The robot has a cat's head with a touch screen for a face. You have the front half; 500 a year. Datum, in mm: middle of the seam with the back half; x across, y up, z out of the face.

- Back half at the seam: 206 wide, 294 high, corners 46, slightly bowed sides, with ears reaching to about y 170. Screws of 2.9 mm come through it at (±81, ±95), with bosses that locate yours: each has a socket 6.4 across and 1.5 deep, with its floor at z 0.
- Cover glass, 180 x 268 x 1.5, rounded to suit, to be bonded flush.
- On the back of the glass: a display 143 x 229 x 4, centred at y -8, and a camera 30 x 8 x 6 at y 119.
- Speakers inside, near y 42 on both sides, need to be heard.

People tap the glass all day and may push the head with 100 N. It is seen close up and wiped daily. Keep it within z 25.

The head needs a good surface, bowed sides, ears and internal bosses. Injection-moulded ABS gives all of these in one shot; walls are 2.5 mm, but 1.7 mm at the step round the glass.

The half is 20 mm deep, with sides drafted 12 degrees and a 5 mm edge radius. The front halves of the ears are part of it, 12 mm thick. The glass lies in a recess 1.7 mm deep with 1 mm round it, so it can be bonded without forcing. The depth is the glass's 1.5 mm and 0.2 mm for a thin tape, so the glass ends flush: in a recess only as deep as the glass is thick, it would stand proud by the tape.

A ledge under the glass carries the tapping. It has openings of 145 x 231 mm for the display and 32 x 10 mm for the camera, 1 mm larger all round. That leaves about 17 mm of bonding width at the sides and 10 mm at the bottom. At the two lower corners, where the glass is round and the opening square, it narrows to 3 mm.

Four bosses hang under the ledge and enter those of the back half, so the screws go in from behind. Slots 72 mm long and 9 mm high, open to the seam, let the sound out at the sides and need no side cores.

The part in CadQuery (millimetres):

```python
"""Head front."""

import math
import cadquery as cq

PILOT_D = 2.3
BOSS_D = 7
WALL, DRAFT = 2.5, 1  # of the mouldings
HEAD_W = 206
HEAD_H = 294
HEAD_CORNER = 46
HEAD_SIDE_BOW = 1600
HEAD_END_BOW = 1000
FACE_Z, FACE_DRAFT, FACE_EDGE = 20, 12, 5
EAR = [(86, 80), (108, 130), (105, 171), (68, 165), (20, 126)]
EAR_RADII, EAR_T, EAR_DRAFT, EAR_EDGE = (14, 60, 17, 40, 14), 12, 15, 6
GLASS_INSET, GLASS_T, DISPLAY, DISPLAY_Y = 13, 1.5, (143, 229, 4), -8
TAPE_T = 0.2  # bonds the glass to its ledge
SOUND_SLOT = (72, 9, 34)
FACE_CAMERA, FACE_CAMERA_Y = (30, 8, 6), 119
HEAD_SCREWS = (162, 190)


def cos(angle):
    return math.cos(math.radians(angle))


def tan(angle):
    return math.tan(math.radians(angle))


def outline(points, radii, inset=0.0):
    """The wire inside convex points that run anticlockwise, with its corners rounded."""
    points, n = [cq.Vector(*p) for p in points], len(points)
    left, stops = lambda v: cq.Vector(-v.y, v.x), []
    for k, (p, r) in enumerate(zip(points, radii)):
        a = (p - points[k - 1]).normalized()
        b = (points[(k + 1) % n] - p).normalized()
        reach = r * math.tan(a.getAngle(b) / 2)
        centre = p - a * reach + left(a) * r
        arc = [centre - left(way.normalized()) * (r - inset) for way in (a, a + b, b)]
        stops.append([(v.x, v.y) for v in arc])
    start, middle, end = stops[0]
    wire = cq.Workplane("XY").moveTo(*start).threePointArc(middle, end)
    for start, middle, end in stops[1:]:
        wire = wire.lineTo(*start).threePointArc(middle, end)
    return wire.close().val()


def bowed(width, length, corner, side_bow, end_bow, inset=0.0):
    """A rounded rectangle with sides and ends bowed to these radii."""
    side_x, end_y = width / 2 - side_bow, length / 2 - end_bow
    y = length / 2 - corner
    for _ in range(20):
        x = side_x + math.sqrt((side_bow - corner) ** 2 - y * y)
        y = end_y + math.sqrt((end_bow - corner) ** 2 - x * x)
    centre = cq.Vector(x, y)
    a = (centre - cq.Vector(side_x, 0)).normalized()
    b = (centre - cq.Vector(0, end_y)).normalized()
    arc = [centre + v.normalized() * (corner - inset) for v in (a, a + b, b)]
    (ax, ay), (mx, my), (bx, by) = [(v.x, v.y) for v in arc]
    side, end = width / 2 - inset, length / 2 - inset
    return (
        cq.Workplane("XY")
        .moveTo(ax, -ay)
        .threePointArc((side, 0), (ax, ay))
        .threePointArc((mx, my), (bx, by))
        .threePointArc((0, end), (-bx, by))
        .threePointArc((-mx, my), (-ax, ay))
        .threePointArc((-side, 0), (-ax, -ay))
        .threePointArc((-mx, -my), (-bx, -by))
        .threePointArc((0, -end), (bx, -by))
        .threePointArc((mx, -my), (ax, -ay))
        .close()
        .val()
    )


def drafted(plan, height, angle, edge=0.0):
    """The plan, a function of its inset, raised (or sunk, for a negative height) with draft, its upper edge rounded."""
    tip = plan(abs(height) * tan(angle)).moved(cq.Location((0, 0, height)))
    body = cq.Workplane(obj=cq.Solid.makeLoft([plan(0), tip], True))
    return body.faces(">Z").edges().fillet(edge) if edge > 0 else body


def peg(d, height, angle=DRAFT):
    """A boss: d across at its tip, which lies at the origin, and widening along z."""
    return cq.Solid.makeCone(d / 2, d / 2 + height * tan(angle), height)


def pilot(depth):
    """A cored hole for a thread-forming screw, from the origin along z."""
    taper = depth * tan(0.6) / 2
    return cq.Solid.makeCone(PILOT_D / 2 + taper, PILOT_D / 2 - taper, depth)


def at_screws(shape):
    return cq.Workplane("XY").rarray(*HEAD_SCREWS, 2, 2).eachpoint(lambda loc: shape.moved(loc), True)


def head_plan(inset=0.0):
    return bowed(HEAD_W, HEAD_H, HEAD_CORNER, HEAD_SIDE_BOW, HEAD_END_BOW, inset)


def head_skin(inset=0.0):
    """The front of the head, with half of each ear."""
    ear = drafted(
        lambda d: outline(EAR, EAR_RADII, inset / cos(EAR_DRAFT) + d), EAR_T - inset, EAR_DRAFT, EAR_EDGE - inset
    )
    face = drafted(lambda d: head_plan(inset / cos(FACE_DRAFT) + d), FACE_Z - inset, FACE_DRAFT, FACE_EDGE - inset)
    return face.union(ear).union(ear.mirror("YZ"))


def window(size, y):
    return (
        cq.Workplane("XY")
        .center(0, y)
        .rect(size[0] + 2, size[1] + 2)
        .extrude(FACE_Z)
        .edges("|Z")
        .fillet(1)
    )


GLASS_Z = FACE_Z - GLASS_T - TAPE_T  # floor of the recess, under the tape

ledge = drafted(lambda d: head_plan(GLASS_INSET - 3 + d), -WALL, 30).translate((0, 0, GLASS_Z))  # under the glass
recess = cq.Workplane(
    obj=cq.Solid.extrudeLinear(head_plan(GLASS_INSET - 1), [], cq.Vector(0, 0, GLASS_T + TAPE_T))
).translate((0, 0, GLASS_Z))

sound_slots = (
    cq.Workplane("XY")
    .pushPoints([(s * HEAD_W / 2, SOUND_SLOT[2]) for s in (-1, 1)])
    .rect(20, SOUND_SLOT[0])
    .extrude(SOUND_SLOT[1], taper=5)
)

result = (
    head_skin()
    .cut(head_skin(WALL))
    .union(ledge)
    .cut(recess)
    .cut(window(DISPLAY, DISPLAY_Y))
    .cut(window(FACE_CAMERA, FACE_CAMERA_Y))
    .union(at_screws(peg(BOSS_D - 1, GLASS_Z - 1)))
    .cut(at_screws(pilot(GLASS_Z - WALL)))
    .cut(sound_slots)
)
```
